Each exhaust valve of our oil-sealed vacuum pump closes with a rubber flap, 64 mm wide and 2.5 mm thick. Please design the spring that lies on the flap's back, presses it shut and yields when gas lifts it.

Measure from the line through the valve's two M6 screws, which stand 36 mm apart. The flap reaches 11 mm above this line and 53 mm below it. Sleeves on the screws, 11 mm in diameter and 2 mm high, carry your part. A stop lies on top of it: flat to 9.4 mm below the line, then curving away at 53 mm radius through 12°, then straight.

The valve opens about 14 times a second, day and night, in mineral oil and water vapour at up to 80 °C. Keep within 34 mm of the valve's middle to either side. We need 2,000 a year, four to a pump.

The spring must follow the flap through 12° about 14 times a second without tiring, so its bending stress sets the thickness.

I use hardened spring steel strip, 0.3 mm thick. Rolled onto the stop's 53 mm curve, it sees 206,000 × 0.15 / 53 = 580 MPa. Strip of 0.6 mm would see twice that on every stroke.

The leaf is flat and needs no set. The sleeves hold its root 2 mm above the seat, while the free flap is 2.5 mm thick. The flap therefore pushes the leaf up by 0.5 mm, and the leaf pushes back and keeps the valve shut.

It has the flap's own outline, 64 × 64 mm, so it backs the rubber right to its edges. Two 6.6 mm holes clear the M6 screws and are small enough for the 11 mm sleeves to carry the leaf. The outline is etched, which needs no press tool for 2,000 a year. A laser would leave a hard, brittle edge, where cracks start under 14 strokes a second. After etching, the leaves are tumbled until their edges are smooth and round.

CAD program (FreeCAD, mm):

```python
"""Valve leaf. The line through the screws lies at y = 39, and the face toward the flap at z = 0."""

import FreeCAD as App
import Part
from FreeCAD import Vector

VALVE_L = 64
VALVE_TOP = 50
FLAP_LOW = -14
LEAF_T = 0.3
CLAMP_HOLES = [(-18, 39), (18, 39)]
CLEARANCE = {5: 5.5, 6: 6.6, 8: 9, 10: 11}


def oblong(u0, u1, v0, v1, z0, z1, r):
    """A plate with its four upright edges rounded."""
    box = Part.makeBox(u1 - u0, v1 - v0, z1 - z0, Vector(u0, v0, z0))
    upright = [
        e for e in box.Edges
        if e.BoundBox.XLength < 1e-4 and e.BoundBox.YLength < 1e-4
    ]
    return box.makeFillet(r, upright)


def rod(d, z0, z1, at=(0, 0)):
    return Part.makeCylinder(d / 2, z1 - z0, Vector(at[0], at[1], z0))


low = FLAP_LOW
thickness = LEAF_T
hole_d = CLEARANCE[6]

plate = oblong(-VALVE_L / 2, VALVE_L / 2, low, VALVE_TOP, 0, thickness, 3)
for at in CLAMP_HOLES:
    plate = plate.cut(rod(hole_d, -1, thickness + 1, at))

result = plate
Part.show(result)
```
